Please design the near half of a lamp's shoulder hinge: it joins the arm tube to the pivot and lets the wires through. The pivot is z, and z = 0 is the face that bears on a 10 × 14 × 1 friction washer.

Below that, a fixed barrel has a 10 mm bore from z = −1 to −12, then 6.2 mm to −16.3. The far arm's barrel follows, also bored 6.2. An M4 screw from that side pulls with 800 N; its tip reaches z = −15.2.

The arm tube, 7 × 1, lies along +x at z = 6.5 and ends 3.8 from the axis. A 4.5 mm wire sleeve arrives from the fixed barrel at z = −7. Seen from the arm side it comes from 100 to 215 degrees anticlockwise of the tube, as the arm swings. It must not touch the screw. The outer end stays open for threading, then takes a cap with an 8 mm shank, 3 long. The joint slips at 2.2 N m. 20,000 a year.

The wires need the axis, and so does the screw, so the part is drilled from both ends and stays closed between. A 6 mm wire bore comes in 21 mm from the arm side; an M4 thread 8 mm deep comes from the other. At the thinnest, 0.8 mm of steel remains between the two.

It is turned from free-cutting steel. A 14 mm barrel, 13.5 long, matches the washer and holds the tube in a 7.1 mm brazed socket. The journal is 9.94 mm for the 10 mm bore, and a 5.9 mm pivot carries on to z = −20.5 to meet the screw.

The window is 6 mm long along the pivot and centred on 157.5 degrees, the middle of the swing. It is milled 5.5 mm deep, just past the axis, so the sleeve is not pinched at either stop. The window's edges are broken by 0.3 mm all round, inside and out, and tumbling takes off the burrs. At a stop a sharp inner corner would stand only 2.0 mm from the sleeve's centre line, against the sleeve's radius of 2.25, and could chafe it and bare the wires as the arm swings. The sleeve still leans on the bevel there, by less than 0.1 mm, but no longer on a sharp edge. The wall left beside the window is the weak section: I estimate 210 MPa at 800 N, to be tested. At the outer end an 8 mm chamber gives the sleeve room to turn into the tube and takes the cap.

The part in FreeCAD (millimetres):

```python
"""Shoulder spindle."""

import FreeCAD as App
import Part
from FreeCAD import Vector

WIRE_WAY = 6
TUBE_D = 7
LEAN_STOPS = (35, -80)  # the arms stretch out almost level
OUTER_D = 14
OUTER_L = 13.5
TUBE_AT = 6.5
EDGE = 0.4
JOURNAL_D = 10
JOURNAL_L = 11.6
PLAY = 0.06
OUTER_SOCKET_R = 3.8
BRAZE_GAP = 0.1
SPINDLE_L = 20.5
SPINDLE_BORE_L = 21
CHAMBER_D = 8
CHAMBER_DEPTH = 10.5
WINDOW_AT = 3.5
SHOULDER_WINDOW = 5.5
WINDOW_EDGE = 0.3  # broken, as the sleeve rubs there
PIVOT_D = 5.9
SCREW_THREAD = 4
TAP_CORE = 3.3
TAP_CORE_L = 9.2
TAP_L = 8
SHOULDER_FACING = 180 + sum(LEAN_STOPS) / 2  # of the spindle's window

ORIGIN = Vector(0, 0, 0)
X_AXIS = Vector(1, 0, 0)
Y_AXIS = Vector(0, 1, 0)
Z_AXIS = Vector(0, 0, 1)


def polygon(points):
    """The closed wire through points."""
    return Part.makePolygon(points + points[:1])


def turned(outline):
    """The solid that an outline of (radius, z) sweeps around the z axis."""
    # the seam goes to -x, where it does not split the faces around the window
    wire = polygon([Vector(-r, 0, z) for r, z in outline])
    return Part.Face(wire).revolve(ORIGIN, Z_AXIS, 360)


def drilled(d, depth):
    """What a 118 degree drill takes out below z = 0."""
    return turned([(0, 0), (0, -depth - 0.3 * d), (d / 2, -depth), (d / 2, 0)])


def socket(tube_d, radius, end, z):
    """What is drilled into a barrel for a tube that stops at x = end."""
    return (
        drilled(tube_d + BRAZE_GAP, radius - end)
        .fuse(drilled(WIRE_WAY, radius - WIRE_WAY / 3))
        .removeSplitter()
        .rotated(ORIGIN, Y_AXIS, 90)
        .translated(Vector(radius, 0, z))
    )


def bore_outline(x, grow):
    """The wire bore as seen through the window, larger by grow, at x."""
    y, z = WIRE_WAY / 2 + grow, OUTER_L - SPINDLE_BORE_L - grow
    return polygon(
        [
            Vector(x, -y, 0),
            Vector(x, -y, z),
            Vector(x, 0, z - 0.6 * y),
            Vector(x, y, z),
            Vector(x, y, 0),
        ]
    )


barrel = Part.makeCylinder(OUTER_D / 2, OUTER_L)
rims = [e for e in barrel.Edges if isinstance(e.Curve, Part.Circle)]
barrel = barrel.makeChamfer(EDGE / 2, rims)
for d, length in ((JOURNAL_D - PLAY, JOURNAL_L), (PIVOT_D, SPINDLE_L)):
    pin = Part.makeCylinder(d / 2, length, Vector(0, 0, -length))
    rims = [e for e in pin.Edges if e.BoundBox.ZMax < -length / 2]
    barrel = barrel.fuse(pin.makeChamfer(EDGE, rims))

for d, depth in ((CHAMBER_D, CHAMBER_DEPTH), (WIRE_WAY, SPINDLE_BORE_L)):
    barrel = barrel.cut(drilled(d, depth).translated(Vector(0, 0, OUTER_L)))

barrel = barrel.cut(
    Part.makeCylinder(SCREW_THREAD / 2, TAP_L, Vector(0, 0, -SPINDLE_L))  # M4
)
barrel = barrel.cut(
    drilled(TAP_CORE, TAP_CORE_L).rotated(ORIGIN, X_AXIS, 180).translated(Vector(0, 0, -SPINDLE_L))
)

wall, roof, floor = JOURNAL_D / 2 - SHOULDER_WINDOW, -WINDOW_AT, -WINDOW_AT - WIRE_WAY
outside, inside = (JOURNAL_D - PLAY) / 2 - WINDOW_EDGE, WIRE_WAY / 2 + WINDOW_EDGE

window_height = turned(  # roof and floor, bevelled towards the journal and the wire bore
    [
        (0, floor),
        (outside, floor),
        (outside + 1, floor - 1),
        (outside + 1, roof + 1),
        (outside, roof),
        (inside, roof),
        (inside - 1, roof + 1),
        (0, roof + 1),
    ]
)
bore_bevel = Part.makeLoft(  # where the window's wall meets the wire bore
    [bore_outline(wall + 1, WINDOW_EDGE + 1), bore_outline(wall - 1, WINDOW_EDGE - 1)],
    True,
    True,
)
window_plan = polygon(
    [
        Vector(wall, -outside, floor - 2),
        Vector(wall - 2, -outside - 2, floor - 2),
        Vector(JOURNAL_D, -outside - 2, floor - 2),
        Vector(JOURNAL_D, outside + 2, floor - 2),
        Vector(wall - 2, outside + 2, floor - 2),
        Vector(wall, outside, floor - 2),
    ]
)
window = (  # the wires come in here
    Part.Face(window_plan)
    .extrude(Vector(0, 0, WIRE_WAY + 4))
    .fuse(bore_bevel)
    .common(window_height)
    .rotated(ORIGIN, Z_AXIS, SHOULDER_FACING)
)
barrel = barrel.cut(window)
barrel = barrel.cut(socket(TUBE_D, OUTER_D / 2, OUTER_SOCKET_R, TUBE_AT))

result = barrel.removeSplitter()
Part.show(result)
```
